- Carries 60 minute flaps and turns once an hour.
- Datum: the face beside the flaps at the driven end.
- Flaps are 25.5 mm wide and pivot on a 12.5 mm radius. Their ears are 1.6 long and 0.6 x 0.3 mm in section.
- An end disc closes the far side. It needs a 7.5 mm D-shaped seat with a flat 0.6 mm deep, from 22.4 to 26.2 mm inward.
- Runs free on a 3 mm brass shaft that turns once a day.
- Driven by a wheel of 90 teeth, module 0.6, which makes a sixth of a turn an hour. Its axis is 31.5 mm away and its teeth lie 2.4 to 4.4 mm outward.
- A coil spring, 4.5 mm outside, pushes with 1 N at 5.2 mm outward.
- A 2 mm phasing pin passes at 7.2 mm radius.
- Worst torque 60 mN m, if the drum is held during setting.
- Humid summers, no oil. Make 50,000 a year.

A 6:1 step from 90 teeth asks for a 15-tooth pinion, and moulding it in one with the drum saves a joint. Acetal runs dry on brass and hardly swells, which matters for 60 small holes.

The flap disc is 28 mm across and 1.5 mm thick. Its 1 mm holes clear the ears' 0.67 mm diagonal and leave webs of 0.31 mm. Larger holes would thin these further.

The pinion runs from 1.5 to 5.2 mm outward, past both sides of the wheel, and its end is the spring's seat. Held fast, it sees 60/4.5 = 13 N, or 13/(2 x 0.6 x 0.29) = 37 MPa at the tooth root, which acetal bears.

The barrel between the discs is 9.4 mm across and hollow, so its wall stays between about 2.2 and 2.9 mm. Only the 6.2 mm at the pinion end bears on the shaft, with 0.2 mm of play. The D seat on the far end turns the disc.

CAD program (CadQuery, mm):

```python
"""Minute drum. The drum spring bears on its pinion, and holds it against the hour drum."""

from math import acos, cos, degrees, pi, radians, sin, sqrt, tan
import cadquery as cq


def polar(r, angle, about=(0, 0)):
    return about[0] + r * cos(radians(angle)), about[1] + r * sin(radians(angle))


MODULE, BACKLASH = 0.6, 0.06  # every tooth is thinned by this
PINION = 15
ROD = 3
RUN = 0.2
SPIGOT, SPIGOT_FLAT = 7.5, 0.6
SPRINGS = {"click": (0.4, 6.5, 3.8), "cam": (0.4, 6.5, 12), "drum": (0.3, 4.5, 2.6), "friction": (0.7, 5.5, 5.7)}  # wire, outside, fitted length
RIGHT = -50
MINUTES = 60
PIVOT_D = 1
PIVOT_R, DISC_R, DISC_T, DISC_GAP = 12.5, 14, 1.5, 0.2
BARREL_D, SOCKET = 9.4, (-3.5, 0.3)  # the socket of a disc, from its inner face
GAUGE_R, GAUGE_D = 7.2, 2.1  # a pin through plates and drums phases them at half past, and marks the first flaps
FLAP_W = 25.5
MINUTE_EDGE = -16.5
MINUTE_Y = MINUTE_EDGE - FLAP_W / 2
SPAN = FLAP_W + 2 * DISC_GAP


def turned(*outline):
    """Revolves an outline of (radius, z) about the z axis."""
    return cq.Workplane("XZ").polyline(outline).close().revolve(360, (0, 0, 0), (0, 1, 0))


def hub(z0, z1, d):
    """A boss that stands on z0, with 1 degree of draft."""
    return turned((0, z0), (d / 2, z0), (d / 2 - abs(z1 - z0) * tan(radians(1)), z1), (0, z1))


def flank(count):
    """Radius and half angle of a 20 degree involute tooth at its root, its foot, its middle and its tip."""
    pitch = MODULE * count / 2
    base, root, tip = pitch * cos(radians(20)), pitch - 1.25 * MODULE, pitch + MODULE
    foot = max(base, root + 0.1)
    involute = lambda r: tan(acos(base / r)) - acos(base / r)
    half = lambda r: degrees((pi * MODULE / 2 - BACKLASH) / (2 * pitch) + involute(pitch) - involute(r))
    return [(root, half(foot))] + [(r, half(r)) for r in (foot, (foot + tip) / 2, tip)]


def tooth_gap(count, z0, z1):
    """The gap between two teeth, on the x axis."""
    side = [polar(r, 180 / count - half) for r, half in flank(count)]
    other = [(x, -y) for x, y in side]
    beyond = side[3][0] + MODULE / 2
    return (
        cq.Workplane("XY", origin=(0, 0, z0))
        .moveTo(*side[3])
        .threePointArc(side[2], side[1])
        .lineTo(*side[0])
        .lineTo(*other[0])
        .lineTo(*other[1])
        .threePointArc(other[2], other[3])
        .lineTo(beyond, other[3][1])
        .lineTo(beyond, side[3][1])
        .close()
        .extrude(z1 - z0)
    )


def spur(count, z0, z1):
    """A spur gear with a tooth on +x."""
    gap = tooth_gap(count, z0, z1)
    wheel = cq.Workplane("XY", origin=(0, 0, z0)).circle(MODULE * (count / 2 + 1) - 0.01).extrude(z1 - z0)
    for i in range(count):
        wheel = wheel.cut(gap.rotate((0, 0, 0), (0, 0, 1), (i + 0.5) * 360 / count))
    return wheel


def pivot_holes(count):
    """The flaps' holes, and the gauge hole."""
    plane = cq.Workplane("XY", origin=(0, 0, -2.5))
    pivots = plane.polarArray(PIVOT_R, 180 / count, 360, count).circle(PIVOT_D / 2).extrude(5)
    gauge = cq.Workplane("XY", origin=(0, 0, -2.5)).center(GAUGE_R, 0).circle(GAUGE_D / 2).extrude(5)
    return pivots, gauge


def spigot(z0, z1):
    """A D section along z, with its flat toward -x."""
    r = SPIGOT / 2
    x = SPIGOT_FLAT - r
    y = sqrt(r**2 - x**2)
    return (
        cq.Workplane("XY", origin=(0, 0, z0))
        .moveTo(x, -y)
        .threePointArc((r, 0), (x, y))
        .close()
        .extrude(z1 - z0)
    )


end = RIGHT + SPRINGS["drum"][2] - (MINUTE_Y - SPAN / 2)
top = SPAN + SOCKET[1]

# The end disc and the barrel, with a rounded root
drum = (
    cq.Workplane("XY", origin=(0, 0, -DISC_T))
    .circle(DISC_R)
    .extrude(DISC_T)
    .union(hub(0, SPAN + SOCKET[0], BARREL_D))
    .edges("%CIRCLE")
    .filter(lambda e: abs(e.radius() - BARREL_D / 2) < 1e-3)
    .fillet(0.4)
)

# The pinion, and a D spigot for the other end disc
drum = drum.union(spur(PINION, end, -DISC_T)).union(spigot(SPAN + SOCKET[0], top))

# The hollow middle
drum = drum.cut(turned((0, 1), (1.8, 1), (2.1, top), (0, top)))

pivots, gauge = pivot_holes(MINUTES)
drum = drum.cut(pivots).cut(gauge)

# The bore for the rod
drum = drum.cut(cq.Workplane("XY", origin=(0, 0, end)).circle((ROD + RUN) / 2).extrude(1 - end))

result = drum
```
